Between a wall-climbing robot's cover and the wall, a band keeps paint mist and dust off the wheels. It is split into two along the centre line; design one half, for four pieces a year.

Datum: the carriage's centre, 150 mm off the wall. x runs to the side, y up.

- Cover rim: 980 × 1550, corner radius 175, 200 mm off the wall.
- Frame blocks at x = 482, M6 threads at y = ±180 and ±220.
- Cover tabs with M6 threads: x = 482, y = ±360; and x = 60, y = -767.
- A spaced M6 screw at x = 168, on the upper end, where the inner face lies at y = 767.
- Two edge sensors inside, at x = 482, y = ±580, each with two M4 threads 20 apart along y.
- The upper end stays open for 150 mm each side of the centre.
- At least 80 mm free above the wall.

Four light bands a year don't justify a mould. I cut a strip of 2 mm 5052-H32, which bends without cracking, roll its two corners and powder coat it.

The band is 104 high, from 98 to 202 mm off the wall. So it reaches just inside the cover's rim and still clears the plate. Its outer corner radius is 169, which follows the cover's 175 at an inset of 6. Flat, the strip is about 2.2 m long and comes from one standard sheet.

All holes lie at mid-height. The piece is therefore the same either way up, and turned over it serves as the other half: one drawing and one program. The M6 holes are 7 mm, to take up the spread of a welded frame. At the lower end the half stops 1 mm short of the centre, so the two don't rub.

The part in build123d (millimetres):

```python
"""Skirt."""

import math
from functools import cache
from build123d import *

PX = (1, 0, 0)
PY = (0, 1, 0)
NY = (0, -1, 0)
SIDES = (1, -1)
CLEAR = {3: 3.4, 4: 4.5, 5: 5.5, 6: 6.6, 8: 9, 10: 11, 16: 17.5}  # ISO 273 medium
WIDE_M6 = 7  # ISO 273 coarse, where sheet meets the weldment
COVER_W = 980
COVER_L = 1550
CORNER_R = 175
SLOT_W = 300
SKIRT_T = 2
SKIRT_H = 104
SKIRT_INSET = 6
SKIRT_GAP = 1
SKIRT_X, SKIRT_Y = COVER_W / 2 - SKIRT_INSET, COVER_L / 2 - SKIRT_INSET
TAB_Y = 360
TAB_X = 60
EDGE_SENSOR_Y, EDGE_SENSOR_PITCH = 580, 20  # at the corners, 130 before the wheels along and 148 across
OUTRIGGER_Y = 200
BLOCK_SCREWS = 20
NOSE_SCREW_X = 168
DOWN = (Align.CENTER, Align.CENTER, Align.MAX)
CUT = Mode.SUBTRACT


def faces_at(points, way):
    """Places at the points, with z along the way."""
    return [Location(Plane(p, z_dir=way)) for p in points]


def drill(points, way, d, depth):
    """Holes from the face that looks along the way."""
    if points:
        with Locations(*faces_at(points, way)):
            Cylinder(d / 2, depth, align=DOWN, mode=CUT)


def facing_up(edges):
    face = Face(Wire(edges))
    return face if face.normal_at().Z > 0 else -face


def folded(start, heading, thickness, moves, on=Plane.XZ):
    """The section of bent sheet along its middle line: moves are lengths, or (angle to the left, inside radius)."""
    at, lines = Vector(start), {1: [], -1: []}
    left = lambda angle: Vector(0, 1).rotate(Axis.Z, angle)
    ends = [(at + left(heading) * thickness / 2, at - left(heading) * thickness / 2)]
    for move in moves:
        if isinstance(move, tuple):
            angle, radius = move[0], math.copysign(move[1] + thickness / 2, move[0])
            centre = at + left(heading) * radius
            for s in SIDES:
                lines[s].append(Edge.make_three_point_arc(*[centre - left(heading + angle * k / 2) * (radius - s * thickness / 2) for k in range(3)]))
            heading += angle
            at = centre - left(heading) * radius
        else:
            to = at + left(heading - 90) * move
            for s in SIDES:
                lines[s].append(Edge.make_line(*[p + left(heading) * s * thickness / 2 for p in (at, to)]))
            at = to
    ends.append((at + left(heading) * thickness / 2, at - left(heading) * thickness / 2))
    return on * facing_up(lines[1] + lines[-1] + [Edge.make_line(*end) for end in ends])


SKIRT_SIDE = [(SKIRT_X, s * y, 0) for s in SIDES for y in (TAB_Y, OUTRIGGER_Y - BLOCK_SCREWS, OUTRIGGER_Y + BLOCK_SCREWS)]


def sensor_screws(end):
    return [(SKIRT_X, end * EDGE_SENSOR_Y + s * EDGE_SENSOR_PITCH / 2, 0) for s in SIDES]


@cache
def make_skirt():
    """Half of the skirt; turned over, it is the other half."""
    r = CORNER_R - SKIRT_INSET
    with BuildPart() as part:
        moves = [SKIRT_X - r - SKIRT_GAP, (90, r - SKIRT_T), 2 * (SKIRT_Y - r), (90, r - SKIRT_T), SKIRT_X - r - SLOT_W / 2]
        extrude(folded((SKIRT_GAP, SKIRT_T / 2 - SKIRT_Y), 0, SKIRT_T, moves, Plane.XY), SKIRT_H / 2, both=True)
        drill(SKIRT_SIDE, PX, WIDE_M6, SKIRT_T)
        drill([(NOSE_SCREW_X, SKIRT_Y, 0)], PY, WIDE_M6, SKIRT_T)
        drill([(TAB_X, -SKIRT_Y, 0)], NY, WIDE_M6, SKIRT_T)
        for end in SIDES:
            drill(sensor_screws(end), PX, CLEAR[4], SKIRT_T)
    return part.part


result = make_skirt()
```
